Design the level member that carries the two barbell rests on one side of a curl bench. From its mid-length, each rest is 330 mm long, centred at ±274 mm, and is held from above by M8 screws on the centreline at ±129 and ±419 mm. Steel plates that back the rests are welded across its ends at ±440 mm. From below, two 48.3 mm tubular struts, leaning outward 40° from vertical, meet its underside at ±254.5 mm, and a 5 mm web plate is welded on its centreline. The parked bar puts 1,780 N on one rest, up to 385 mm from the middle. Water must not stay inside; the air is that of a gym. Output is 1,000 a year.

A flat top for the rests and a flat underside for the mitred struts both point to square tube. I take 50 × 50 × 3 mm mild steel, 880 mm long, so that its sawn ends meet the backing plates.

The worst bar position overhangs the strut by 130 mm, giving 1,780 × 0.13 = 231 N·m. With the drain hole deducted, the section modulus is about 6,700 mm³, so the stress is about 35 MPa.

A 3 mm wall is too thin for a good M8 thread, so the top has four 11 mm holes for rivet nuts. They are set from one side, which is all a closed tube allows. Two 10 mm holes in the lower wall open into the struts and drain the tube. All holes are drilled in a jig before welding, and the rivet-nut holes are masked when the frame is powder coated.

CAD program (CadQuery, mm):

```python
"""Rail."""

from math import radians, tan
import cadquery as cq

WALL = 3
VENT_D = 10  # vents and drains of the welded tubes
ARCH_Z = 327
STRUT_LEAN = 40
STRUT_X = 127
RAIL, RAIL_L, RAIL_Z, TUBE_R = 50, 880, 504, 6
RAIL_UNDER = RAIL_Z - RAIL / 2
STRUT_TOP_X = STRUT_X + (RAIL_UNDER - ARCH_Z) * tan(radians(STRUT_LEAN))
REST_L = 330
LUG_L = 40
RIVNUT_D = 11
REST_X = RAIL_L / 2 - REST_L / 2 - 1
LUG_X = (REST_L - LUG_L) / 2
REST_SCREWS = [s * REST_X + t * LUG_X for s in (-1, 1) for t in (-1, 1)]


def box_bar(length, w, h, r):
    return cq.Workplane("XY").box(length, w, h).edges("|X").fillet(r)


rail = box_bar(RAIL_L, RAIL, RAIL, TUBE_R).cut(
    box_bar(RAIL_L, RAIL - 2 * WALL, RAIL - 2 * WALL, TUBE_R - WALL)
)

rivnut_holes = (
    cq.Workplane("XY")
    .pushPoints([(x, 0) for x in REST_SCREWS])
    .circle(RIVNUT_D / 2)
    .extrude(RAIL)
)
vents = (
    cq.Workplane("XY")
    .pushPoints([(-STRUT_TOP_X, 0), (STRUT_TOP_X, 0)])
    .circle(VENT_D / 2)
    .extrude(-RAIL)
)

result = rail.cut(rivnut_holes).cut(vents)
```
